Design the piece that carries the motor of a small gearbox and closes its case. The gearbox drives the side brush of a robot vacuum cleaner.

The datum is the motor's axis, at its mounting face; x points to the first gear.

- Motor: centring boss 6.4 mm across and 2 high. Two M2.5 x 4 screws at y = ±8.5 go into threads 3 mm deep.
- First gear: runs on a 2 mm steel pin at x = 13.5, knurled at the end that you hold. That end is flush with the mounting face and has a 0.2 mm chamfer; the case carries the other end. The gear begins 2.2 mm above the mounting face.
- Case to close: its outside is a taut line round a 14 mm radius at x = 13.5 and a 14.7 mm radius at x = -1.25.
- Two 2.9 mm screws, at (-19.5, 0) and (5, 18.3), pass through you and the case into the chassis.

At stall the motor gives 0.015 N m, and the pin presses sideways with up to 12 N. Hair and dust must stay out, and the material must resist flame. 50,000 a year.

The first gear leaves only 2.2 mm, so this is a flat plate 2 mm thick. Its outline follows the outside of the case, with two ears for the long screws, which clamp plate and case to the chassis together.

A 6.5 mm hole centres the motor on its boss, because the gear mesh depends on that distance. Round the motor screws the plate is sunk by 0.5 mm. The 4 mm screws then reach 2.5 mm into the 3 mm threads without touching bottom.

The gear pin is pressed into a 1.98 mm hole. The hole's 0.3 mm lead-in and the pin's 0.2 mm chamfer leave 1.5 mm of grip. At stall its 12 N bear on 2 x 1.5 mm, which is 4 MPa. The motor's 0.015 N m puts only 0.015 / 0.017 = 0.9 N on each of its screws.

Flame-retardant PC-ABS is stiff enough and holds its size. The plate is moulded, so that all the holes keep their places from shot to shot, and it is gated at its edge, clear of both faces.

The part in CadQuery (millimetres):

```python
"""Side plate."""

import math
import cadquery as cq

PLATE = 2.0
SCREW = 2.9  # tapping screws
CLEAR = {SCREW: 3.2}
SIDES = (-1, 1)  # left, right
SIDE_PINION, SIDE_WHEEL, SIDE_SECOND, SIDE_OUTPUT = (0.5, 9, 0.4), (0.5, 45, -0.4), (0.5, 11, 0.4), (0.5, 48, -0.4)
GEAR_PIN_SEAT = 1.98
CAN_370 = (24.4, 30.8, 2, 7, 6.4, 17)
MOTOR_SCREW_Z = 1.5
SIDE_EARS = [(-19.5, 0), (5, 18.3)]


def centres(a, b):
    return a[0] * ((a[1] + b[1]) / 2 + a[2] + b[2])


SIDE_GEAR = (centres(SIDE_PINION, SIDE_WHEEL), 0)
SIDE_SHAFT = (SIDE_GEAR[0] - centres(SIDE_SECOND, SIDE_OUTPUT), 0)


def side_outline(gear_r=14, shaft_r=14.7):
    """The outline drawn taut round the gear and the shaft."""
    gear_x, shaft_x = SIDE_GEAR[0], SIDE_SHAFT[0]
    c = (shaft_r - gear_r) / (gear_x - shaft_x)
    s = math.sqrt(1 - c**2)
    return (
        cq.Workplane("XY")
        .moveTo(gear_x + gear_r * c, -gear_r * s)
        .threePointArc((gear_x + gear_r, 0), (gear_x + gear_r * c, gear_r * s))
        .lineTo(shaft_x + shaft_r * c, shaft_r * s)
        .threePointArc((shaft_x - shaft_r, 0), (shaft_x + shaft_r * c, -shaft_r * s))
        .close()
    )


def side_ear(x, y, angle):
    return cq.Workplane("XY").center(x, y).slot2D(6 + 6.8, 6.8, angle).extrude(PLATE)


plate = (
    side_outline()
    .extrude(PLATE)
    .union(side_ear(SIDE_EARS[0][0] + 3, SIDE_EARS[0][1], 0))
    .union(side_ear(SIDE_EARS[1][0], SIDE_EARS[1][1] - 3, 90))
)

# Gear pin seat with a lead-in, and the screw holes in the ears
plate = (
    plate.faces(">Z")
    .workplane(origin=(0, 0, 0))
    .pushPoints([SIDE_GEAR])
    .cskHole(GEAR_PIN_SEAT, GEAR_PIN_SEAT + 2 * 0.3, 90)
    .faces(">Z")
    .workplane(origin=(0, 0, 0))
    .pushPoints(SIDE_EARS)
    .hole(CLEAR[SCREW])
)

# Pilot for the motor's boss and holes for its two M2.5 screws
plate = (
    plate.faces(">Z")
    .workplane(origin=(0, 0, 0))
    .hole(CAN_370[4] + 0.1)
    .faces(">Z")
    .workplane(origin=(0, 0, 0))
    .pushPoints([(0, s * CAN_370[5] / 2) for s in SIDES])
    .hole(2.8)
    .faces(">Z")
    .workplane(origin=(0, 0, 0))
    .slot2D(CAN_370[5] + 5.4, 5.4, 90)
    .cutBlind(MOTOR_SCREW_Z - PLATE)
)

result = plate
```
